A polypropylene cooling fan, 280 mm across, sits on the rear end of a 45 kW motor's shaft. The hub is the part between fan and shaft.

- Shaft seat 39.96 mm in diameter, with a 12 × 8 × 28 mm parallel key sunk 5 mm into it.
- Along the shaft the hub fits between a 68 mm shoulder and a 40 × 1.75 mm circlip, 34 mm apart.
- The fan is moulded round the hub, with a boss 30 mm long. It must neither turn nor creep along the hub.
- The clamping faces must not bear on plastic.
- 2,965 rpm in either direction, started direct on line; allow 20 N m.
- Damp, dusty air at 40 °C, beside a warm shaft.
- Quantity: 4,000 a year.

Steel takes the key here because plastic would not last. At 20 N m the key presses with 20,000 / 21.5 / (3 × 16) = 19 MPa. That is nothing to steel, but warm polypropylene would creep under it.

11SMnPb30 cuts quickly, and the hub is almost all turning: 58 mm outside, 34 mm long, with a 40 mm bore. The keyway is broached through, 12.02 mm wide, and clears the top of the key by 0.3 mm. Zinc plating protects the hub in damp air.

The hub is 4 mm longer than the fan's boss. It can stand 2 mm proud at each end, so shoulder and circlip touch only steel.

A groove 5 mm wide and 1.5 mm deep runs round the middle. The plastic flows into it and can't slide along the hub. Against turning, a smooth cylinder would leave the 20 N m to the plastic's grip alone, so a straight knurl of 1 mm pitch, 0.4 mm deep, is rolled into the 58 mm outside. Its 182 teeth, 23 mm long without the groove, press on the plastic with 20,000 / 28.8 / (182 × 0.4 × 23) = 0.4 MPa, which is little even for warm polypropylene. The knurl ends 3 mm short of each face, so that the mould closes on plain steel. Rolling raises the crests, so the band is first turned 0.3 mm under size; they then end at 58 mm, and the hub still enters the mould. Between the groove and the corners of the keyway, 27.5 − √(23.3² + 6²) = 3.4 mm of steel remains.

The model, in OpenSCAD:

```openscad
// Fan hub. A keyed steel bush; its knurl and groove lock it in the fan

$fn = 192;

FAN_KEY = [12, 8, 28, 5];
KEY_FIT = 0.02;
FAN_BORE = 40;
FAN_HUB = 34;
FAN_HUB_R = 29;
HUB_GROOVE = [27.5, 5];
KNURL = [182, 0.4, 3];  // teeth, depth, and the plain steel left at each end
FAN_KEYWAY = [FAN_BORE / 2 + 3.3, FAN_KEY[0] + KEY_FIT];
eps = 0.01;

module hub_body() {
    groove_r = HUB_GROOVE[0];
    width = HUB_GROOVE[1];
    difference() {
        cylinder(r = FAN_HUB_R, h = FAN_HUB);
        translate([0, 0, (FAN_HUB - width) / 2])
            make_ring(2 * groove_r, 3 * FAN_HUB_R, width);
    }
}

// What the knurl takes from the outside: 90 degree grooves of 1 mm pitch, with narrow crests left between them
module knurl_cut() {
    teeth = KNURL[0];
    root = FAN_HUB_R - KNURL[1];
    length = FAN_HUB - 2 * KNURL[2];
    translate([0, 0, KNURL[2]])
        difference() {
            cylinder(r = FAN_HUB_R + 1, h = length);
            translate([0, 0, -eps])
                linear_extrude(length + 2 * eps)
                    polygon([for (k = [0 : 2 * teeth - 1])
                        (root + 0.5 * (k % 2)) * [cos(180 * k / teeth), sin(180 * k / teeth)]]);
        }
}

module make_ring(bore, outside, width) {
    difference() {
        cylinder(d = outside, h = width);
        translate([0, 0, -eps])
            cylinder(d = bore, h = width + 2 * eps);
    }
}

difference() {
    hub_body();
    knurl_cut();
    translate([0, 0, -eps])
        linear_extrude(FAN_HUB + 2 * eps) {
            circle(d = FAN_BORE);
            translate([0, -FAN_KEYWAY[1] / 2])
                square(FAN_KEYWAY);
        }
}
```
